- Top of the rotating bell of an outrunner motor. It joins the magnet ring to the shaft, carries the propeller, and lets cooling air through.
- Heights are from the motor's mounting face.
- Steel ring: 27.6 mm outside, 25.2 mm bore, top at 13.2 mm.
- Fourteen magnets in the ring, each 21° of arc, inner radius 11.2 mm, tops at 11.8 mm. They need even spacing.
- Stator: core 22 mm across, coils within 10.3 mm radius, coil tops at 13.2 mm.
- Shaft: 5.23 mm seat above a 6.8 mm collar, whose top is at 13.7 mm.
- Propeller: 13.2 mm hub, clamped by a nut, resting at 17.5 mm. It mustn't slip.
- Loads: 0.17 N m at 30,000 rpm.
- Quantity: 1,200 a year. Each bell is balanced after assembly.

Everything here must run true, so I turn the cap from 7075-T6 bar and mill the openings.

A 25.23 mm spigot presses 0.03 mm into the steel ring, and the rim sits on the ring's top. The floor inside is at 13.7 mm: it rests on the shaft's collar and clears the coils by 0.5 mm.

Below the spigot stand fourteen short fingers. The gaps between them are 21.8° wide, so each magnet is spaced to within 0.4° either way with no separate spacer.

Twelve spokes in six V-shaped pairs join hub and rim. The torque puts only 170 / 11.8 / 12 = 1.2 N on each, so 1.1 mm of width is enough, and the rest is open for air. The V shape braces the rim against twisting. The top slopes, which makes the spokes about 3.3 mm deep at the hub and 1.4 mm at the rim.

Six grooves, 0.2 mm deep, in the 11 mm seat bite into the propeller hub.

The model, in CadQuery:

```python
"""Bell cap."""

import math
import cadquery as cq

BELL_D = 27.6
POLES = 14
MAGNET_ARC = 21
RING_BORE = 25.2
RING_TOP = 13.2
RING_PRESS = 0.03
SPIGOT_Z, CAP_FLOOR, CAP_RECESS_D = 11.8, 13.7, 23.7
FINGER_Z, SEAT_ARC = 10.6, MAGNET_ARC + 0.8  # fingers of the cap stand between the magnets and set their pitch
RIM_Z, RIM_R, CONE_R, CONE_Z, SEAT_D, SEAT_Z = 14.6, 13.1, 6, 17.1, 11, 17.5
SPOKE_PAIRS, SPOKE_W, SPOKE_APEX, SPOKE_SPREAD, WINDOW_IN, WINDOW_OUT, WINDOW_R = 6, 1.1, 5.6, 20, 6.2, 11.8, 0.8
SERRATIONS, SERRATION_W, SERRATION_H = 6, 1, 0.2
CAP_BORE = 5.2


def bell_windows():
    """The openings between the V-shaped pairs of spokes."""
    # the seams of both cylinders lie inside spokes
    windows = (
        cq.Workplane("XY").circle(WINDOW_OUT).extrude(SEAT_Z)
        .rotate((0, 0, 0), (0, 0, 1), SPOKE_SPREAD)
        .cut(cq.Workplane("XY").circle(WINDOW_IN).extrude(SEAT_Z))
    )
    spread = math.radians(SPOKE_SPREAD)
    for way in (1, -1):
        x, y = WINDOW_OUT * math.cos(spread) - SPOKE_APEX, way * WINDOW_OUT * math.sin(spread)
        spoke = (
            cq.Workplane("XY")
            .box(math.hypot(x, y) + 2, SPOKE_W, 3 * SEAT_Z)
            .rotate((0, 0, 0), (0, 0, 1), math.degrees(math.atan2(y, x)))
            .translate((SPOKE_APEX + x / 2, y / 2, 0))
        )
        for k in range(SPOKE_PAIRS):
            windows = windows.cut(spoke.rotate((0, 0, 0), (0, 0, 1), 360 * k / SPOKE_PAIRS))
    return windows.edges("|Z").fillet(WINDOW_R)


def make_bell_cap():
    rim, spigot, bore = BELL_D / 2, (RING_BORE + RING_PRESS) / 2, CAP_BORE / 2
    cap = (
        cq.Workplane("XZ")
        .polyline([(bore, CAP_FLOOR + 0.3), (bore + 0.3, CAP_FLOOR), (CAP_RECESS_D / 2, CAP_FLOOR), (CAP_RECESS_D / 2, FINGER_Z), (spigot - 0.3, FINGER_Z),
                   (spigot, FINGER_Z + 0.5), (spigot, RING_TOP), (rim, RING_TOP), (rim, RIM_Z - 0.6), (RIM_R, RIM_Z), (CONE_R, CONE_Z),
                   (SEAT_D / 2, SEAT_Z), (bore, SEAT_Z)])
        .close()
        .revolve(360, (0, 0), (0, 1))
        .cut(bell_windows())
    )

    # a seat for each magnet
    half = math.radians(SEAT_ARC / 2)
    seat = (
        cq.Workplane("XY")
        .polyline([(0, 0), *((rim * math.cos(half), way * rim * math.sin(half)) for way in (-1, 1))])
        .close()
        .extrude(SPIGOT_Z)
    )
    for k in range(POLES):
        cap = cap.cut(seat.rotate((0, 0, 0), (0, 0, 1), 360 * k / POLES))

    # serrations that grip the propeller
    serrations = (
        cq.Workplane("XY", origin=(0, 0, SEAT_Z))
        .polarArray((bore + CONE_R) / 2, 0, 360, SERRATIONS)
        .rect(CONE_R, SERRATION_W)
        .extrude(-SERRATION_H)
    )
    return cap.cut(serrations)


result = make_bell_cap()
```
